This is one of two long rails in the base of a small field robot; we need 40 a year. Measure from the middle of its length.

- Two cross beams carry it from below at ±214 mm, and the deck lies on it 40 mm higher.
- Tower posts of 20 x 20 mm stand on it at ±130, each pressing with 150 N.
- An end rail, 20 wide and 40 high, butts against its inner face at each end, with its outer face at ±337. Each end rail has two M5 threads in its end, 10 mm above and below mid-height.

Deck, beams and posts all bring M5 screws. Customers will later clamp equipment of their own anywhere along the rail, without drilling. Expect rain, mud and fertiliser dust.

Clamping anywhere without drilling points to slot profile, so I saw 20 x 40 mm aluminium profile to 674 mm, flush with the end rails' outer faces. Only the end joints need machining: two 5.5 mm holes at each end, at ±327 mm and 10 mm off mid-height, in line with the threads.

Each hole is opened to 9 mm for the first 6.2 mm. The screw head then bears on the profile's solid core and not on the thin slot lips, and is sunk about flush with the side.

The posts bend the rail with 150 N x 84 mm = 12.6 Nm. Counting only the slot lips at top and bottom, 25 mm² each and 38 mm apart, that is 13 MPa, so bumps are no worry. Anodising keeps the fertiliser off.

CAD program (CadQuery, mm):

```python
"""Base side rail. z runs along it from the middle of its length, y over its height; the screw heads are on the +x side."""

import cadquery as cq

CLEAR = 5.5
CELL, CORE, SLOT_MOUTH, SLOT_LIP, SLOT_WIDE, SLOT_DEEP = 20, 4.2, 6.2, 1.8, 11, 6.2
SUNK_D, SUNK_GRIP = 9, CELL - SLOT_DEEP  # a screw across a profile is sunk until it bears on the solid core
BASE_LONG = 674


def mirrored(half):
    return half + [(-u, v) for u, v in half[::-1]]


section = cq.Workplane("XY", origin=(0, 0, -BASE_LONG / 2))

# Outline and hollows of a T-slot profile.
rail = cq.Workplane("XY").box(CELL, 2 * CELL, BASE_LONG).edges("|Z").chamfer(0.8)

slot = (
    section.polyline(
        mirrored([(SLOT_MOUTH / 2, 0), (SLOT_MOUTH / 2, SLOT_LIP), (SLOT_WIDE / 2, SLOT_LIP), (SLOT_WIDE / 2, 3.3), (2.6, SLOT_DEEP)])
    )
    .close()
    .extrude(BASE_LONG)
)
for x, y, turn in [
    (0, -CELL, 0),
    (CELL / 2, -CELL / 2, 90),
    (CELL / 2, CELL / 2, 90),
    (0, CELL, 180),
    (-CELL / 2, CELL / 2, 270),
    (-CELL / 2, -CELL / 2, 270),
]:
    rail = rail.cut(slot.rotate((0, 0, 0), (0, 0, 1), turn).translate((x, y, 0)))

hollow = mirrored([(2.6, -6.2), (6.2, -3.3), (8, -2.7), (8, 2.7), (6.2, 3.3), (2.6, 6.2)])
rail = rail.cut(section.polyline(hollow).close().extrude(BASE_LONG))
rail = rail.cut(section.rarray(CELL, CELL, 1, 2).circle(CORE / 2).extrude(BASE_LONG))

# Screw holes across the profile
result = (
    rail.copyWorkplane(cq.Workplane("YZ", origin=(CELL / 2, 0, 0)))
    .rarray(CELL, BASE_LONG - CELL, 2, 2)
    .cboreHole(CLEAR, SUNK_D, CELL - SUNK_GRIP)
)
```
